Running without grease, this ring guides and seals a piston over 15 mm of stroke in a 22 mm anodised aluminium bore. The one-piece piston has a 21.7 mm head with a groove 4.1 mm wide and 18.92 mm across at its floor; the ring must go on over the head. It sees up to 60 kPa, about 350 mm/s, 100 cycles a minute, fine paper dust and 10 to 40 °C. The bore belongs to a costly part, so the ring should be what wears. Yearly need: 2,000.

Dry running against an anodised bore calls for a soft, slippery material, so the ring is PTFE. It must be a carbon-filled grade: plain PTFE wears some hundred times faster in dry sliding, and would soon use up the little wear allowed below. It is turned from tube, faced and slit.

The outside is 21.95 mm, 0.05 mm under the bore. The inside is 19 mm and the width 4 mm, which leaves it free in the groove. As machined, these clearances let the piston shift 0.025 + 0.04 = 0.065 mm sideways. Its head stands 0.15 mm off the bore, so the ring can wear by about 0.085 mm before metal touches.

One straight slit of 0.8 mm lets the ring open over the head. From 20 to 40 °C, the 64 mm mean circumference grows by at most about 64 × 0.00013 × 20 = 0.17 mm, taken for plain PTFE, which expands more than the filled grade, so the slit doesn't close. It leaks a little air, the price of a ring that is easy to make and fit. The outer edges are chamfered 0.3 mm.

The part in FreeCAD (millimetres):

```python
"""Piston ring. A split ring that guides and seals the piston, dry, and wears in place of the barrel; origin in its middle."""

import FreeCAD as App
import Part
from FreeCAD import Vector

EDGE = 0.3
RUNNING = 0.05  # play on the diameter, taken off the shaft
BORE_D = 22
RING_BORE = 19
RING_W = 4
RING_GAP = 0.8

RING_D = BORE_D - RUNNING

base = Vector(0, 0, -RING_W / 2)
part = Part.makeCylinder(RING_D / 2, RING_W, base)
part = part.makeChamfer(EDGE, [e for e in part.Edges if isinstance(e.Curve, Part.Circle)])
part = part.cut(Part.makeCylinder(RING_BORE / 2, RING_W, base))
part = part.cut(Part.makeBox(BORE_D, RING_GAP, RING_W, Vector(0, -RING_GAP / 2, -RING_W / 2)))

result = part
Part.show(result)
```
